- Guards four cables where they pass through the hollow reducer of a robot's forearm roll axis.
- Cables: two of 8 mm and two of 5 mm, each centred 6 mm off the axis both ways. They twist by up to 180° either way and must not chafe.
- Datum: the reducer's output face. Behind it the output has a 34 mm bore. Beyond that is a 36 mm bore in the fast input part, which ends 90 mm behind the face and spins at up to 2,120 rpm.
- The guard turns with the output. It is held at the face only, in a recess 46 mm across and 3 mm deep in the next part.
- 150 a year.

The cables reach 8.5 + 4 = 12.5 mm from the axis, and the output's bore leaves a radius of 17 mm. A tube of 33 mm outside and 29 mm inside gives the cables 2 mm of room. It runs 0.5 mm clear of the output and 1.5 mm clear of the spinning part.

Acetal slides well on cable sheaths and needs no coating. At this volume it is turned from rod.

The tube is 94 mm long behind the face, so it passes the end of the spinning part by 4 mm and no cable can touch it. A collar 46.2 mm across and 2.9 mm thick, both ±0.05 mm, is pressed into the recess and trapped there when the joint is screwed up, with no fastener of its own. A collar of the recess's full 3 mm would have no play in depth: turned 0.05 mm too thick, it would bear part of the screws' load in place of the joint's metal faces. At 2.9 mm the faces don't grip it, so it is the press that makes the tube turn with the output. The press of 0.2 mm narrows the bore there by about as much and leaves the cables 1.9 mm of room. Should it slacken, 0.1 mm of play lets the tube's far end lean by 0.1 × 94 / 46 = 0.2 mm, well within the 1.5 mm there. The corners, those of the bore too, are broken by 0.5 mm.

The model, in FreeCAD:

```python
"""Cable tube."""

import FreeCAD as App
import Part
from FreeCAD import Vector

LEAD = 0.5  # lead-in chamfer of bores and spigots
TUBE, TUBE_BORE, TUBE_FLANGE, TUBE_LENGTH = 33, 29, 46, 94

TUBE_FLANGE_THICK = 3  # the recess's depth
TUBE_PRESS, TUBE_PLAY = 0.2, 0.1  # the free collar is so much larger across than its recess, and so much thinner than the recess is deep

top = TUBE_FLANGE_THICK - TUBE_PLAY
tube = Part.makeCylinder(TUBE / 2, TUBE_LENGTH, Vector(0, 0, -TUBE_LENGTH))
flange = Part.makeCylinder((TUBE_FLANGE + TUBE_PRESS) / 2, top)
bore = Part.makeCylinder(TUBE_BORE / 2, TUBE_LENGTH + top + 2, Vector(0, 0, -TUBE_LENGTH - 1))
tube = tube.fuse(flange).cut(bore).removeSplitter()

# every outer corner is chamfered, the inner one under the flange stays sharp
corners = [
    e for e in tube.Edges
    if isinstance(e.Curve, Part.Circle)
    and not (abs(e.Curve.Radius - TUBE / 2) < 0.01 and abs(e.Curve.Center.z) < 0.01)
]
result = tube.makeChamfer(LEAD, corners)
Part.show(result)
```
